As a welding gantry travels front to back, it draws an energy chain along beside it. This part connects the two. Datum: the centre of the gantry saddle's top face, x outwards, y along the travel.

- **Saddle:** flat, ending at x = 65. It has M5 threads at x = 38, y = ±16. A riser stands on it up to x = 15, and screw heads 10 mm across stand at x = 59, y = ±48.
- **Chain:** its end bracket hangs below, with its top level with the saddle's top. M4 threads are at x = 69.5 and 156.5, y = 0.
- **Load:** chain and cables, taken as 20 N at x = 113, moving at 300 mm/s.

One per machine, 100 a year, in a dusty shop.

The chain's top and the saddle's top are level, so a flat strip joins them and no bend is needed. It is laser-cut from 3 mm DC01.

The load is small. 20 N acting 48 mm beyond the saddle's edge is 0.96 N m; on 60 x 3²/6 = 90 mm³ that makes 11 MPa.

A width of 60 mm covers the two saddle screws, 32 mm apart, which keep the strip from swinging when the gantry starts and stops. It also stays 13 mm clear of the screw heads on either side. The strip starts at x = 26, 11 mm from the riser, and ends 7 mm past the outer chain screw, 137.5 mm in all.

Holes are 5.5 mm for the saddle and 4.5 mm for the chain, and the corners have a 4 mm radius.

CAD program (FreeCAD, mm):

```python
"""Y cable bracket."""

import FreeCAD as App
import Part
from FreeCAD import Vector


def pm(half, middle=0):
    """The two values half to either side of middle."""
    return (middle - half, middle + half)


def grid(firsts, seconds):
    return [(a, b) for a in firsts for b in seconds]


CLEAR = {3: 3.4, 4: 4.5, 5: 5.5, 6: 6.6, 8: 9}  # ISO 273 medium
WIDE = {"width": 120}
SADDLE = {"bracket": (38, pm(16))}
CHAIN = {"cheek": 7}  # energy chains
Y_CHAIN = {"width": 80, "middle": 53}


def block(xs, ys, zs, radius):
    box = Part.makeBox(xs[1] - xs[0], ys[1] - ys[0], zs[1] - zs[0], Vector(xs[0], ys[0], zs[0]))
    upright = [e for e in box.Edges if e.BoundBox.ZLength > (zs[1] - zs[0]) / 2]
    return box.makeFillet(radius, upright)


def holes(span, points, d):
    return [Part.makeCylinder(d / 2, span[1] - span[0], Vector(a, b, span[0])) for a, b in points]


def cheeks(chain, middle=0):
    """The middles of an energy chain's two sides."""
    return pm((chain["width"] + CHAIN["cheek"]) / 2, middle)


(x, ys), sides = SADDLE["bracket"], cheeks(Y_CHAIN, WIDE["width"] / 2 + Y_CHAIN["middle"])
bracket = block((x - 12, sides[1] + 7), pm(30), (0, 3), radius=4)
bracket = bracket.cut(holes((0, 3), grid([x], ys), CLEAR[5])
                      + holes((0, 3), grid(sides, [0]), CLEAR[4]))

result = bracket
Part.show(result)
```
